- Catches fat under the rack of a salamander grill, and carries that rack.
- Datum: the face of the column behind, which stops the tray when it is pushed in.
- Deck below: 600 wide and 365 deep from the datum. The tray must cover it.
- Two slide runners are joined underneath, 276 each side of the middle. Each offers a flat flange 14 wide and 335 long.
- The rack is 575 x 330 and stands in the tray on legs, at the middle and 273 each side.
- Load: 10 kg of food and a 1.3 kg rack.
- Holds 3 litres, even tipped 1.5 degrees forward.
- The hood comes down to 71 mm above the tray's underside.
- Pulled by hand, washed daily, hot fat.
- 1,500 a year.

Hot fat and daily washing call for 304 stainless. Press tools would not pay at 1,500 a year, so the tray is folded from 1 mm sheet, its corners welded tight, and polished to clean easily.

The pan is 580 x 343 outside, which leaves the rack 1.5 mm at each end. It is 24 deep. Level it holds 578 x 341 x 23 mm, or 4.5 litres. A tilt of 1.5 degrees drops one edge by 9 mm and leaves about 3.6.

Rims of 10 mm at the sides bring the width to 600 and cover the deck. The rear rim, also 10 mm, meets the column as the stop. At the front the rim runs out 22 mm and turns down 19, past the deck's edge. That leaves 21 mm behind the lip for the fingers, so no separate handle is needed. But the lip is bare steel close under the heating elements and can burn a bare hand, so the tray must be drawn with a heat-resistant glove that has fingers, and the instructions must say so. A fingertip of about 14 mm in a glove 3 thick takes 20 of the 21 mm; a thick quilted mitt doesn't fit. The lip also ends in a cut edge of 1 mm just where the fingers pull. Left square it could cut them, so that edge and the outer edges of the rims are deburred to a radius of 0.3 mm before the tray is polished.

The outer rack legs stand almost over the runners, so the load on those legs goes straight down into them.

CAD program (CadQuery, mm):

```python
"""Tray. The origin is the middle of the pan's underside, z is up, and the column's face is at y = 181.5."""

import cadquery as cq

SIDES = (-1, 1)
skin = 1
corner_gap = 0.2
width = 600
tray_h = 24
pan_w = 580
pan_d = 343
tray_rim = 10
tray_front = 22
tray_skirt = 19
edge_r = 0.3


def slab(xs, ys, zs):
    """A box between two values of x, of y and of z."""
    size = [abs(b - a) for a, b in (xs, ys, zs)]
    return cq.Workplane(origin=(min(xs), min(ys), min(zs))).box(*size, centered=False)


def channel(plane, length, w, h, t):
    """A folded floor with two walls, centred along the plane's normal."""
    x = w / 2
    return (
        cq.Workplane(plane)
        .moveTo(-x, h)
        .lineTo(-x, 2 * t)
        .tangentArcPoint((2 * t - x, 0), relative=False)
        .lineTo(x - 2 * t, 0)
        .tangentArcPoint((x, 2 * t), relative=False)
        .lineTo(x, h)
        .lineTo(x - t, h)
        .lineTo(x - t, 2 * t)
        .tangentArcPoint((x - 2 * t, t), relative=False)
        .lineTo(2 * t - x, t)
        .tangentArcPoint((t - x, 2 * t), relative=False)
        .lineTo(t - x, h)
        .close()
        .extrude(length / 2, both=True)
    )


def flange(plane, length, corner, end, low, top, t):
    """A sheet folded down at the corner: flat from there to end, upright from top to low."""
    s = 1 if end > corner else -1
    return (
        cq.Workplane(plane)
        .moveTo(end, top)
        .lineTo(corner + s * 2 * t, top)
        .tangentArcPoint((corner, top - 2 * t), relative=False)
        .lineTo(corner, low)
        .lineTo(corner + s * t, low)
        .lineTo(corner + s * t, top - 2 * t)
        .tangentArcPoint((corner + s * 2 * t, top - t), relative=False)
        .lineTo(end, top - t)
        .close()
        .extrude(length / 2, both=True)
    )


x, y = pan_w / 2, pan_d / 2
wall_h = tray_h - 2 * skin
nose = -y - tray_front

# The pan: a floor with four walls. The corners' weld beads are left off
tray = channel("XZ", pan_d - 4 * skin, pan_w, wall_h, skin)
tray = tray.union(channel("YZ", pan_w - 4 * skin, pan_d, wall_h, skin))
for s in SIDES:
    tray = tray.union(slab((-x, x), (s * (y - skin), s * y), (2 * skin, wall_h)))
    tray = tray.union(
        slab(
            (s * (x - skin), s * x),
            (skin + corner_gap - y, y - skin - corner_gap),
            (2 * skin, wall_h),
        )
    )

# The rim on all four sides
for s in SIDES:
    tray = tray.union(
        flange("XZ", pan_d - 4 * skin, s * (x - skin), s * (x + tray_rim), tray_h / 2, tray_h, skin)
    )
    tray = tray.union(
        flange("YZ", pan_w, s * (y - skin), s * (y + tray_rim), tray_h / 2, tray_h, skin)
    )

# The front skirt and the rim's corners
tray = tray.union(flange("YZ", width, nose, -y - skin, tray_h - tray_skirt, tray_h, skin))
tray = tray.union(
    slab((-width / 2, width / 2), (y + skin, y + tray_rim), (tray_h - skin, tray_h))
)
for s in SIDES:
    tray = tray.union(
        slab(
            (s * (x + skin), s * width / 2),
            (corner_gap - y - skin, y + skin - corner_gap),
            (tray_h - skin, tray_h),
        )
    )

# The outer edges of the rims and the lip's lower edge, where the fingers pull, are deburred
low = tray_h - tray_skirt
lip_edge = cq.selectors.BoxSelector(
    (-1, nose - skin, low - skin), (1, nose + 2 * skin, low + skin)
)
rim_edges = cq.selectors.StringSyntaxSelector("<X or >X or >Y")
tray = tray.edges(rim_edges + lip_edge).fillet(edge_r)

result = tray
```
